The cart's lift beds stand clear of the chassis on four supports; please design that support. Take the middle of its foot as datum. It stands on a 6 mm steel plate with M6 threads at y = ±25 mm and an 8 mm pin hole at the datum. The aluminium bed lies 118 mm higher, with 6.6 mm holes at y = ±68 mm and an 8 mm pin hole over the datum. All four supports must be equally high, or the bed is strained.

A screw jack on the bed presses down with up to 2.4 kN, 70 mm to the outboard side (x). Moving stop discs pass 50 mm outboard of the datum, so stay clear of them. In y the bed reaches ±99 mm. The foot is screwed down from above before the bed goes on. Dry indoor use, 800 a year.

The job is a stiff block of exact height with screws at both ends. A length of rectangular steel tube does it without welding: 80 x 120 x 6 mm, sawn 150 mm long and laid so that two walls stand upright. At 80 mm wide it leaves 10 mm to the stop discs.

The jack presses down outside the support, so the outer wall takes more than the load: 2.4 kN x 107 / 74 = 3.5 kN. On 6 x 150 mm that is 4 MPa.

Sawn tube isn't accurate enough in height. Foot and top are therefore milled parallel, 1 mm off each, which gives 118 mm and leaves 5 mm walls. The foot has 6.6 mm holes at ±25 mm. Above them the top has 18 mm holes, through which the 10 mm screw heads and the key pass. The bed's screws go into M6 threads at ±68 mm, and one 8 mm hole through both walls takes the locating pins. Powder coat finishes it, with the milled faces, the seats of the foot screws' heads inside the tube, the threads and the pin holes masked: a coat there would make the height uneven, settle under the screws' load and clog the holes.

The model, in CadQuery:

```python
"""Jack stand."""

import cadquery as cq

CLEAR = {3: 3.4, 4: 4.5, 5: 5.5, 6: 6.6, 8: 9, 10: 11, 12: 13.5}  # ISO 273 clearance holes
DOWEL_D = 8
STAND_W = 80
STAND_TUBE = 120
STAND_L = 150
STAND_T = 6
STAND_SKIN = 1
STAND_H = STAND_TUBE - 2 * STAND_SKIN
STAND_FOOT_Y, STAND_TOP_Y = 25, 68
ACCESS_D = 18


def box_tube(w, h, t, r, length):
    outer = cq.Workplane("XY").box(w, length, h).edges("|Y").fillet(r)
    inner = cq.Workplane("XY").box(w - 2 * t, length, h - 2 * t).edges("|Y").fillet(r - t)
    return outer.cut(inner)


result = (
    box_tube(STAND_W, STAND_TUBE, STAND_T, 2 * STAND_T, STAND_L)
    .translate((0, 0, STAND_H / 2))
    .intersect(
        cq.Workplane("XY").box(STAND_TUBE, STAND_L, STAND_H, centered=(True, True, False))
    )
    .faces("<Z").workplane(origin=(0, 0, 0))
    .hole(DOWEL_D)
    .faces("<Z").workplane(origin=(0, 0, 0))
    .rarray(1, 2 * STAND_FOOT_Y, 1, 2)
    .hole(CLEAR[6], STAND_T)
    .faces(">Z").workplane(origin=(0, 0, STAND_H))
    .rarray(1, 2 * STAND_FOOT_Y, 1, 2)
    .hole(ACCESS_D, STAND_T)
    .faces(">Z").workplane(origin=(0, 0, STAND_H))
    .rarray(1, 2 * STAND_TOP_Y, 1, 2)
    .hole(6, STAND_T)
)
```
